- Covers the live clamping screws of a small ceramic terminal block at 230 V, so that a finger or a dropped part can't touch them.
- The block is 18 x 40 mm and 14 mm high. Datum: the middle of its top.
- Eight screw wells, 4.5 mm across, lie 4.5 mm to each side of the long middle line, at 5 and 15 mm from the datum both ways.
- Two M3 screws pass through the block on the middle line, 10 mm each way from the datum, into the plate below.
- Wires enter both long sides, 5 mm above the block's base.
- The block rides on a head that swings down and up once every two seconds, beside a metal shoe at 200 °C.
- 300 a year.

The lid must insulate mains voltage close to a 200 °C shoe. That rules out most plastics, and mica sheet does both.

I use the block's own two M3 screws, so the lid needs no fixing of its own: two 3.4 mm holes, 20 mm apart. They lie between the wells, and the sheet covers all eight.

At 26 x 42 mm the lid overhangs the long sides by 4 mm and the ends by 1 mm. The wide overhang also shades the wire entries from above.

It is 1.5 mm thick, and the ceramic supports it round both screws. The outline and holes are laser cut from flat sheet, with 1.5 mm corner radii so that the brittle corners don't chip.

CAD program (build123d, mm):

```python
"""Terminal lid."""

from functools import cache
from build123d import *

UP = (0, 0, 1)
CUT = Mode.SUBTRACT
CLEAR = {2.5: 2.9, 3: 3.4, 4: 4.5, 5: 5.5, 6: 6.6}
HEAD_BLOCK = (3, 22)
HEAD_BLOCK_PITCH = 10
BLOCK_LID = (26, 42, 1.5)


def span(x, y, z, mode=Mode.ADD, r=0, axis=Axis.Z):
    """A block between pairs of coordinates; its edges along axis are rounded by r."""
    low, high = zip(*map(sorted, (x, y, z)))
    block = Solid.make_box(*(b - a for a, b in zip(low, high)), Plane(low))
    add(block.fillet(r, block.edges().filter_by(axis)) if r else block, mode=mode)


def about(middle, size):
    return middle - size / 2, middle + size / 2


def slab(size, z, mode=Mode.ADD, r=0, grow=0):
    """A block about the z axis, larger than size by grow."""
    span(about(0, size[0] + grow), about(0, size[1] + grow), z, mode, r)


def peg(places, way, d, length, mode=Mode.ADD):
    with Locations(*[Plane(p, z_dir=way).location for p in places]):
        Cylinder(d / 2, length, align=(Align.CENTER, Align.CENTER, Align.MIN), mode=mode)


def drill(places, way, d, depth):
    peg(places, way, d, depth, CUT)


def at_z(places, z=0, origin=(0, 0)):
    return [(x - origin[0], y - origin[1], z) for x, y in places]


def block_screws():
    return [(HEAD_BLOCK[0], v) for v in about(HEAD_BLOCK[1], 2 * HEAD_BLOCK_PITCH)]


@cache
def make_terminal_lid():
    """Shuts the wells of the clamping screws."""
    with BuildPart() as lid:
        slab(BLOCK_LID, (0, BLOCK_LID[2]), r=1.5)
        drill(at_z(block_screws(), 0, HEAD_BLOCK), UP, CLEAR[3], BLOCK_LID[2])
    return lid.part


result = make_terminal_lid()
```
